A fogger's output is set by hand with a knob on its front, and the user needs a scale to read it by. The part goes on a flat plastic wall.

Everything is measured from the knob's axis. The potentiometer's nut lies on the wall there, 11.6 mm across its corners and 2.5 high. The knob is 42 mm across, its underside is 4.5 off the wall and its face 19.5, and it turns clockwise for more mist, through 270° with the gap at the top. A 5 mm lamp pokes through the wall 42 above the axis and stands 4.6 proud of it.

There is room for 200 mm across, 90 above the axis and 75 below. The scale must stay readable after years of wiping with disinfectant. Quantity: 1,000 a year.

Wiping would wear off a printed scale, so the marks are engraved 0.3 mm deep. One laser engraves them and cuts the outline from 2 mm black acrylic, with no tool to pay for. The plate is glued to the wall.

Alcohol in a disinfectant would craze the plate from its laser-cut edges, which hold stress. So it is annealed after the laser, for two hours at 80 °C with slow cooling, before it is painted and glued.

There are 37 marks over 270°, one every 7.5°. They run from 26 to 32 mm radius, so they start 5 mm outside the knob and all show from straight ahead. From more than about 35° above, the knob hides the lowest marks, and the user must stoop to read them.

Bare grooves 0.15 mm wide, black in black, could hardly be read. So the marks are 0.5 mm wide and filled with white two-part epoxy paint, which the grooves shelter from the cloth. Without figures the user would have to count marks, so every sixth mark has a figure 4 mm high outside it, engraved and filled likewise, clockwise from 0 at the upper right to 6 at the upper left. The figures are made of straight strokes as wide as the marks. They stand at least 1.7 mm clear of the marks, and the lowest ends 5 mm above the plate's lower edge.

A 20 mm hole clears the nut and a socket to tighten it, so the potentiometer clamps on the wall and not on brittle acrylic. The knob runs 2.5 mm above the plate. The lamp comes through a 5.1 mm hole and stands 2.6 mm out of the face.

The plate is 150 x 110 with 10 mm corners. It sits 12 mm above the knob's axis, which leaves room round the lamp.

The part in FreeCAD (millimetres):

```python
"""Dial. It is annealed after the laser, then its grooves are filled with white epoxy paint."""

import math

import FreeCAD as App
import Part
from FreeCAD import Vector

DIAL_SIZE = (150, 110)
DIAL_R = 10
DIAL_T = 2
DIAL_Z = 345
KNOB_Z = 333
KNOB_TURN = 270
LAMP_RISE = 42
SCALE_R, SCALE_TICKS, TICK_WIDTH, TICK_DEPTH = (26, 32), 37, 0.5, 0.3
FIGURE_R, FIGURE_SIZE = 36, (2.5, 4)
FIGURES = [  # 0 to 6: the path of each one's strokes, in halves of its width and height
    [(-1, -1), (1, -1), (1, 1), (-1, 1), (-1, -1)],
    [(-1, 1), (0, 1), (0, -1), (1, -1), (-1, -1)],
    [(-1, 1), (1, 1), (1, 0), (-1, 0), (-1, -1), (1, -1)],
    [(-1, 1), (1, 1), (1, 0), (-1, 0), (1, 0), (1, -1), (-1, -1)],
    [(-1, 1), (-1, 0), (1, 0), (1, 1), (1, -1)],
    [(1, 1), (-1, 1), (-1, 0), (1, 0), (1, -1), (-1, -1)],
    [(1, 1), (-1, 1), (-1, -1), (1, -1), (1, 0), (-1, 0)],
]


def pad(length, width, height, radius, at=(0, 0)):
    box = Part.makeBox(length, width, height, Vector(at[0] - length / 2, at[1] - width / 2, 0))
    corners = [e for e in box.Edges if e.BoundBox.ZLength > height / 2]
    return box.makeFillet(radius, corners)


def groove(x, y, length, width):
    """A groove to be cut from the dial's top, centred on x, y."""
    corner = Vector(x - length / 2, y - width / 2, DIAL_T - TICK_DEPTH)
    return Part.makeBox(length, width, TICK_DEPTH, corner)


dial = pad(*DIAL_SIZE, DIAL_T, DIAL_R, (0, DIAL_Z - KNOB_Z))
for diameter, y in [(20, 0), (5.1, LAMP_RISE)]:
    dial = dial.cut(Part.makeCylinder(diameter / 2, DIAL_T, Vector(0, y, 0)))

grooves = []
tick = groove(sum(SCALE_R) / 2, 0, SCALE_R[1] - SCALE_R[0], TICK_WIDTH)
for i in range(SCALE_TICKS):
    angle = 270 - KNOB_TURN / 2 + i * KNOB_TURN / (SCALE_TICKS - 1)
    grooves.append(tick.rotated(Vector(0, 0, 0), Vector(0, 0, 1), angle))

x, y = ((size - TICK_WIDTH) / 2 for size in FIGURE_SIZE)
for n, path in enumerate(FIGURES):  # clockwise, upright, one at every sixth mark
    angle = math.radians(270 + KNOB_TURN / 2 - n * KNOB_TURN / (len(FIGURES) - 1))
    at = Vector(FIGURE_R * math.cos(angle), FIGURE_R * math.sin(angle), 0)
    strokes = [
        groove(
            at.x + x * (a + c) / 2,
            at.y + y * (b + d) / 2,
            x * abs(c - a) + TICK_WIDTH,
            y * abs(d - b) + TICK_WIDTH,
        )
        for (a, b), (c, d) in zip(path, path[1:])
    ]
    grooves += strokes[0].multiFuse(strokes[1:]).removeSplitter().Solids

result = dial.cut(grooves).removeSplitter()
Part.show(result)
```
